Four cable sheaths leave the front of a table-top drive for a glove. When the wearer's arm tugs on them, the tug must not reach their seats. Design one clamp for all four.

Datum: on the drive's front face, midway between the four sheaths; x outward, y across, z up.
- Sheaths: 2.6 mm across, at y ±20.6, z ±2.5, running straight out.
- The upper two seats are adjusters, 4.6 mm across, which reach out to x = 10.8. Their lock nuts on the face are 5.5 mm across flats. Fingers must get at both.
- Fixing points: two M3 threaded inserts in the face, at y ±11, z = 0.

The sheaths are threaded through first and gripped after the adjusters are set, and must be released again for service. Grip them without crushing the liner inside. Indoor use; 100 a year.

The clamp has to stand clear of the adjusters and still hold firmly, so it is a post with a crossbar, shaped like a T. Sintered PA12 suits 100 a year and bends enough to clamp.

The post is 31 mm wide, which leaves the lock nuts free. The bar runs from x = 13.5 to 21, 2.7 mm beyond the adjusters. It is 59 mm long and 17 high.

Each end of the bar has two 0.8 mm slits, one through each sheath hole, reaching 5 mm inward of it. One upright M3 screw, 5 mm outside the holes, draws both slits shut on an insert below. The 2.6 mm holes grip each sheath nearly all round over 7 mm, which spreads the pressure. Countersinks on the outer face ease threading.

The two mounting screws sit in deep 6 mm counterbores and clamp a 5 mm foot. A pocket between them saves material. The sheath holes are drilled to size after printing.

CAD program (CadQuery, mm):

```python
"""Sheath clamp. A post on the drive's front face, and a bar beyond the adjusters. Each end of the bar is slit through its two sheath holes, and one screw draws both slits shut.
The brief's datum lies at z = 17.5 (MIDDLE_Z) here; x and y are the same."""

import math
import cadquery as cq

WIRE_D, SHEATH_D = 0.53, 2.6
STOP_LEAD = 0.4
SPOOL_D = 9
TRACK_Z = (15, 20)
MIDDLE_Z = sum(TRACK_Z) / 2
MODULE = 0.6
GEAR_TEETH = 26
PINION_TEETH = 18
FEEDER_D = 8
EXIT_D = 12
WIRE_SLOPE, EXIT_RUN = -25, 12.5  # inside the drive: the wire's slant, and its run from the feed roller to the idler that turns it straight out; both help to set the sheaths' y
SINK_M3 = (6, 3.2)
INSERT_L = 6
INSERT_WALL = 0.5
CLAMP_REACH, CLAMP_T, CLAMP_Z, CLAMP_POST_W, CLAMP_FOOT, CLAMP_MOUNT_Y = 21, 7.5, (7.5, 24.5), 31, 5, 11
CLAMP_HOLE, CLAMP_SLIT, CLAMP_LEAF = SHEATH_D, 0.8, (5, 5, 9)  # the holes are drilled clean; from a sheath: inward to the slit's root, and outward to the screw and the bar's end
MODULE_Y = 15


def polar(r, degrees, centre=(0, 0)):
    return (centre[0] + r * math.cos(math.radians(degrees)), centre[1] + r * math.sin(math.radians(degrees)))


SPOOL_WIRE_R, FEEDER_WIRE_R = (SPOOL_D + WIRE_D) / 2, (FEEDER_D + WIRE_D) / 2
GEAR_CENTRES = MODULE * (GEAR_TEETH + PINION_TEETH) / 2
FEEDER_ANGLE = WIRE_SLOPE + math.degrees(math.asin((SPOOL_WIRE_R + FEEDER_WIRE_R) / GEAR_CENTRES))
FEEDER_AT = polar(GEAR_CENTRES, FEEDER_ANGLE)
EXIT_AT = polar((EXIT_D + WIRE_D) / 2, WIRE_SLOPE + 90, polar(EXIT_RUN, WIRE_SLOPE, polar(FEEDER_WIRE_R, WIRE_SLOPE - 90, FEEDER_AT)))
EXIT_Y = EXIT_AT[1] - (EXIT_D + WIRE_D) / 2
SHEATH_Y = MODULE_Y - EXIT_Y  # from the unit's middle
CLAMP_SCREWS = [(CLAMP_REACH - CLAMP_T / 2, side * (SHEATH_Y + CLAMP_LEAF[1])) for side in (1, -1)]

bar, (z0, z1), (root, screw, end) = CLAMP_REACH - CLAMP_T, CLAMP_Z, CLAMP_LEAF
front = cq.Workplane("YZ", origin=(CLAMP_REACH, 0, 0))
underside = cq.Workplane(cq.Plane(origin=(0, 0, z0), xDir=(1, 0, 0), normal=(0, 0, -1)))

crossbar = (
    cq.Workplane("XY", origin=(bar, 0, z0))
    .box(CLAMP_T, 2 * (SHEATH_Y + end), z1 - z0, centered=(False, True, False))
    .edges("|Z")
    .fillet(2)
)
window = (
    cq.Workplane("XY", origin=(bar / 2 + 1, 0, z0))
    .box(bar - 5, 2 * CLAMP_MOUNT_Y - SINK_M3[0] - 4, z1 - z0, centered=(True, True, False))
    .edges("|Z")
    .fillet(2)
)
clamp = (
    cq.Workplane("XY", origin=(0, 0, z0))
    .box(CLAMP_REACH, CLAMP_POST_W, z1 - z0, centered=(False, True, False))
    .union(crossbar)
    .cut(window)
)

clamp = (
    clamp.copyWorkplane(front)
    .pushPoints([(side * (SHEATH_Y + (end + 1 - root) / 2), z) for side in (1, -1) for z in TRACK_Z])
    .rect(root + end + 1, CLAMP_SLIT)
    .cutBlind(-CLAMP_T)
)
clamp = (
    clamp.copyWorkplane(front)
    .pushPoints([(side * SHEATH_Y, z) for side in (1, -1) for z in TRACK_Z])
    .cskHole(CLAMP_HOLE, CLAMP_HOLE + 2 * STOP_LEAD, 90)
)
clamp = (
    clamp.copyWorkplane(front)
    .pushPoints([(side * CLAMP_MOUNT_Y, MIDDLE_Z) for side in (1, -1)])
    .cboreHole(3.4, SINK_M3[0], CLAMP_REACH - CLAMP_FOOT)
)
clamp = (
    clamp.copyWorkplane(underside)
    .pushPoints(CLAMP_SCREWS)
    .cboreHole(3.4, 3 + 2 * INSERT_WALL, INSERT_L)  # for the inserts
)

result = clamp
```
